A robot shows its state by a glowing cover on top of each side pod. The lamp is a ring of white LEDs; travellers should see an even glow, not single points.

Heights from the pod's flat top, distances from the torso's axis.
- Pod top: 136 mm deep, reaching out to 320 mm. A raised rim, 115 mm across outside and 2 high, is centred at 256 mm.
- Torso: a cylinder of 225 mm radius that cuts into this circle and rises past it.
- Lamp: a board 68 mm across, centred at 268 mm, its LEDs about 7 mm up.
- The cover locates on the rim, closes against dust and can be taken off to change the lamp.
- A child may lean on it with 250 N.
- 40 a year.

Opal acrylic spreads the light, and a dome puts distance between LEDs and surface: its inside is 42 mm above the pod's top, some 34 over the lamp's middle. At 40 a year one simple form pays, so I vacuum-form it from 3 mm sheet, which thins to about 2.

The dome is part of a sphere of 64 mm radius, 121 mm across at its foot. That stays on the pod's top and leaves 0.5 to 1.1 mm round the rim, room for a silicone bead. Silicone seals, and can be slit to reach the lamp.

The torso takes a bite out of the circle. After forming, the back is milled to a radius of 225.5 mm, so it follows the wall with a gap of 0.5 mm, which needs a bead too.

A weight of 250 N puts under 0.5 MPa on the foot. How the thin crown takes an elbow has to be tested.

The model, in CadQuery:

```python
"""Pod cap. Heights count from the floor here: the pod's flat top lies at z = 898. The torso's axis is x = y = 0."""

import cadquery as cq

SEAM = 1
GLUE = 0.15
BODY_R = 225
NECK_Z = 958
POD_ROWS = [(608, 272, 44), (613, 287, 59), (624, 297, 71), (645, 304, 80), (700, 315, 91), (770, 328, 104), (828, 338, 115), (856, 340, 120), (872, 336, 116), (884, 329, 98), (898, 320, 68)]
POD_Z = POD_ROWS[-1][0]
CAP_X, CAP_R, CAP_Z, CAP_T = 256, 64, 878, 2

center = cq.Plane(origin=(CAP_X, 0, CAP_Z), xDir=(-1, 0, 0), normal=(0, 0, 1))
above_pod = (
    cq.Workplane("XY", origin=(CAP_X, 0, POD_Z + GLUE))
    .box(3 * CAP_R, 3 * CAP_R, CAP_R, centered=(True, True, False))
)
torso = (
    cq.Workplane("XY", origin=(0, 0, POD_Z - 1))
    .circle(BODY_R + SEAM / 2)
    .extrude(NECK_Z - POD_Z + 1)
)

result = (
    cq.Workplane(center)
    .sphere(CAP_R)
    .cut(cq.Workplane(center).sphere(CAP_R - CAP_T))
    .intersect(above_pod)
    .cut(torso)
)
```
